Close the rear of a belt case on a welding robot's elbow. Datum: the forearm's roll axis at the case's milled rim, outward positive. The rim follows a 55 mm radius round the axis and runs to two corners at (−154, ±52), rounded to 35 mm. A 1.2 mm pressed gasket lies on it. M4 threads sit at (48, 0), (−45, 47), (−45, −47) and (−147, 0). Shafts and pulleys stand out up to 10 mm from the rim. A 42 mm sleeve turns on the axis and ends 22 mm out; a 42 x 52 x 4 mm lip seal must close the gap round it. There is no load but handling and knocks. Expect spatter, dust and splashed water. 1,500 a year.

A shallow shell that is seen, knocked and repeated 1,500 times a year suits a permanent mould: A356, gravity die cast, with 4 mm walls, 3° of draft and a 6 mm rounded crown. One millimetre of stock on the rim is skimmed off, so the gasket meets a flat face.

The cover ends 20 mm from the case's rim. Its inside lies at 16 mm, 6 mm clear of the shafts, and the sleeve still stands 2 mm out of it.

The seal presses into a 52 mm bore through the roof, chamfered outside as a lead-in. The roof's 4 mm match the seal's width.

Four tapered bosses carry the screws. Their heads sit in 8 mm recesses, 8 mm above the cover's rim, so screws stay short and heads lie below the surface.

The part in build123d (millimetres):

```python
"""Belt cover, in the elbow's axes: the roll axis runs along X at Y 0, Z 200, the case's rim lies at X 108, and outward is -X.

The brief's (u, v) is (Y, Z - 200) here.
"""

import math
from collections import namedtuple
from functools import cache
from build123d import *

ELBOW_RISE = 200
BELT_CASE = 108
BELT_COVER = 20
GASKET = 1.2
COVER_WALL = 4
Metric = namedtuple("Metric", "pitch clear head socket")
M = {3: Metric(0.5, 3.4, 5.5, 2.5), 4: Metric(0.7, 4.5, 7, 3), 5: Metric(0.8, 5.5, 8.5, 4), 6: Metric(1, 6.6, 10, 5), 8: Metric(1.25, 9, 13, 6),
     10: Metric(1.5, 11, 16, 8), 16: Metric(2, 18, 24, 14), 20: Metric(2.5, 22, 30, 17)}
WAYS = {"+X": (1, 0, 0), "-X": (-1, 0, 0), "+Y": (0, 1, 0), "-Y": (0, -1, 0), "+Z": (0, 0, 1), "-Z": (0, 0, -1)}
Hub = namedtuple("Hub", "u v r")  # a circle that an outline wraps round


def facing(up, point=(0, 0, 0)):
    """The plane through a point that looks along up."""
    return Plane(point, x_dir=(0, 1, 0) if up[1] == "X" else (1, 0, 0), z_dir=WAYS[up])


def across(axis, at):
    """The sketch plane across an axis: (y, z) across X, (x, z) across Y, (x, y) across Z."""
    return {"X": Plane.YZ.offset(at), "Y": Plane.XZ.offset(-at), "Z": Plane.XY.offset(at)}[axis]


def spots(axis, at, points):
    """Sketch points as places in the piece."""
    return [tuple(across(axis, at).from_local_coords(p)) for p in points]


def outline(*nodes):
    """A face of lines and tangent arcs, anticlockwise through corners (u, v, radius) and round Hubs."""
    def tangent(a, b):
        span = b[0] - a[0]
        way = span.normalized().rotate(Axis.Z, -math.degrees(math.asin((b[1] - a[1]) / span.length)))
        right = Vector(way.Y, -way.X)
        return a[0] + right * a[1], b[0] + right * b[1], way

    rings = [(Vector(n[0], n[1]), n.r if isinstance(n, Hub) else 0) for n in nodes]
    runs = [tangent(a, b) for a, b in zip(rings, rings[1:] + rings[:1])]
    bends = []
    for k, node in enumerate(nodes):
        (_, start, way), (end, _, onward) = runs[k - 1], runs[k]
        if not isinstance(node, Hub) and len(node) == 3:
            leg = node[2] * math.tan(math.radians(way.get_angle(onward)) / 2)
            start, end = start - way * leg, end + onward * leg
        bends.append((start, way, end))
    edges = []
    for (start, way, end), (onto, onward, _) in zip(bends, bends[1:] + bends[:1]):
        if (end - start).length > 1e-6:
            edges.append(Edge.make_tangent_arc(start, way, end))
        if (onto - end).dot(onward) <= 0:
            raise ValueError(f"two radii overlap near {tuple(end)}")
        edges.append(Edge.make_line(end, onto))
    return Face(Wire(edges))


def inset(face, by):
    return Face(face.outer_wire().offset_2d(-by))


def oblong(us, vs, r=0.0):
    return outline(*[(u, v, r) for u, v in ((us[0], vs[0]), (us[1], vs[0]), (us[1], vs[1]), (us[0], vs[1]))])


def slab(axis, sketch, start, end, mode=Mode.ADD):
    """Extrudes a sketch along an axis."""
    return extrude(across(axis, start) * sketch, end - start, dir=WAYS["+" + axis], mode=mode)


def rods(axis, centres, d, start, end, mode=Mode.ADD):
    """Round bosses or holes along an axis."""
    return add([Solid.make_cylinder(d / 2, abs(end - start), facing("+" + axis, p)) for p in spots(axis, min(start, end), centres)], mode=mode)


CENTRE, OUT = [(0, 0)], Mode.SUBTRACT
Cut = namedtuple("Cut", "kind name up at points size depth inner", defaults=[0])


def seat(name, up, floor, points, d, height, inner=0):
    """A round face or flat-bottomed bore; inner is the hole that is already there."""
    return Cut("seat", name, up, floor, points, d, height, inner)


def flat(name, up, floor, us, vs, height, r=11):
    """A rectangular face or pocket."""
    return Cut("flat", name, up, floor, (us, vs), r, height)


def drilled(name, up, mouth, points, d, depth):
    return Cut("drill", name, up, mouth, points, d, depth)


def lead_in(name, up, mouth, points, d, size=1.0, room=0):
    """The chamfer at the mouth of a bore; room is a narrow counterbore in front of it."""
    return Cut("lead", name, up, mouth, points, d, size, room)


def machine(cuts):
    """Takes the machined features off the piece that is being built."""
    for cut in cuts:
        axis, sign = cut.up[1], int(cut.up[0] + "1")
        if cut.kind == "seat":
            rods(axis, cut.points, cut.size, cut.at, cut.at + sign * cut.depth, OUT)
        elif cut.kind == "flat":
            slab(axis, oblong(*cut.points, cut.size), cut.at, cut.at + sign * cut.depth, OUT)
        elif cut.kind == "slot":
            slab(axis, outline(*[Hub(*p, cut.size / 2) for p in cut.points]), cut.at, cut.at + sign * cut.depth, OUT)
        elif cut.kind == "lead":
            add([Solid.make_cone(cut.size / 2 - 0.5, cut.size / 2 + cut.depth, cut.depth + 0.5, facing(cut.up, p).offset(-cut.depth - 0.5)) for p in spots(axis, cut.at, cut.points)], mode=OUT)
        elif cut.kind == "sink":
            add([Solid.make_cone(0, cut.size / 2, cut.size / 2, facing(cut.up, p).offset(-cut.size / 2)) for p in spots(axis, cut.at, cut.points)], mode=OUT)
        else:
            holes = [Solid.make_cylinder(cut.size / 2, cut.depth, facing(cut.up, p).offset(-cut.depth)) for p in spots(axis, cut.at, cut.points)]
            if cut.kind == "tap":
                pitch = M[cut.size].pitch
                holes += [Solid.make_cylinder(tap_drill(cut.size) / 2, 3 * pitch, facing(cut.up, p).offset(-cut.depth - 3 * pitch)) for p in spots(axis, cut.at, cut.points)]
            add(holes, mode=OUT)


def tap_drill(size):
    return round(size - M[size].pitch + 0.01, 1)


J4_CENTRE = [(0, ELBOW_RISE)]
BELT_SCREWS = [(y, ELBOW_RISE + z) for y, z in ((48, 0), (-45, 47), (-45, -47), (-147, 0))]
BELT_CASE_OUTLINE = [Hub(0, ELBOW_RISE, 55), (-154, ELBOW_RISE + 52, 35), (-154, ELBOW_RISE - 52, 35)]


def shell(up, rim, sketch, depth, radius, wall=0):
    """A cover's outside, or with a wall its inside: 3 degrees of draft, a rounded crown, 1 of stock on the rim."""
    axis, sign = up[1], int(up[0] + "1")
    pull = Axis((0, 0, 0), WAYS[up])
    with BuildPart() as cap:
        slab(axis, inset(sketch, wall) if wall else sketch, rim - sign, rim + sign * (depth - wall))
        draft(cap.faces().filter_by(pull, reverse=True), facing(up, spots(axis, rim - sign, CENTRE)[0]), 3)
        fillet(cap.edges().group_by(pull)[-1], radius - wall)
    return cap.part


def cover_casting(up, rim, screws, *shells):
    with BuildPart() as room:
        add([shell(up, rim, *form, COVER_WALL) for form in shells])
        add([Solid.make_cone(5.5, 8, 50, facing(up, p).offset(-1)) for p in spots(up[1], rim, screws)], mode=OUT)
    with BuildPart() as cover:
        add([shell(up, rim, *form) for form in shells])
        add(room.part, mode=OUT)
    return cover.part


def cover_cuts(up, rim, screws, extent, grip, depth):
    """The rim is skimmed, then the screws are drilled and sunk to grip above it."""
    sign, under = int(up[0] + "1"), {"+": "-", "-": "+"}[up[0]] + up[1]
    return [flat("rim", under, rim, *extent, 1), drilled("screws", under, rim, screws, 4.5, grip + 1), seat("screw heads", up, rim + sign * grip, screws, 8, depth - grip)]


BELT_RIM = BELT_CASE - GASKET
BELT_COVER_CUTS = cover_cuts("-X", BELT_RIM, BELT_SCREWS, ((-164, 65), (138, 262)), 8, BELT_COVER) + [
    seat("sleeve seal", "-X", BELT_CASE - BELT_COVER + 5, J4_CENTRE, 52, 5), lead_in("sleeve seal", "-X", BELT_CASE - BELT_COVER, J4_CENTRE, 52, 0.5)]


@cache
def belt_cover_casting():
    return cover_casting("-X", BELT_RIM, BELT_SCREWS, (outline(*BELT_CASE_OUTLINE), BELT_COVER - GASKET, 6))


casting = belt_cover_casting()
cuts = BELT_COVER_CUTS

with BuildPart() as piece:
    add(casting)
    machine(cuts)

result = piece.part
```
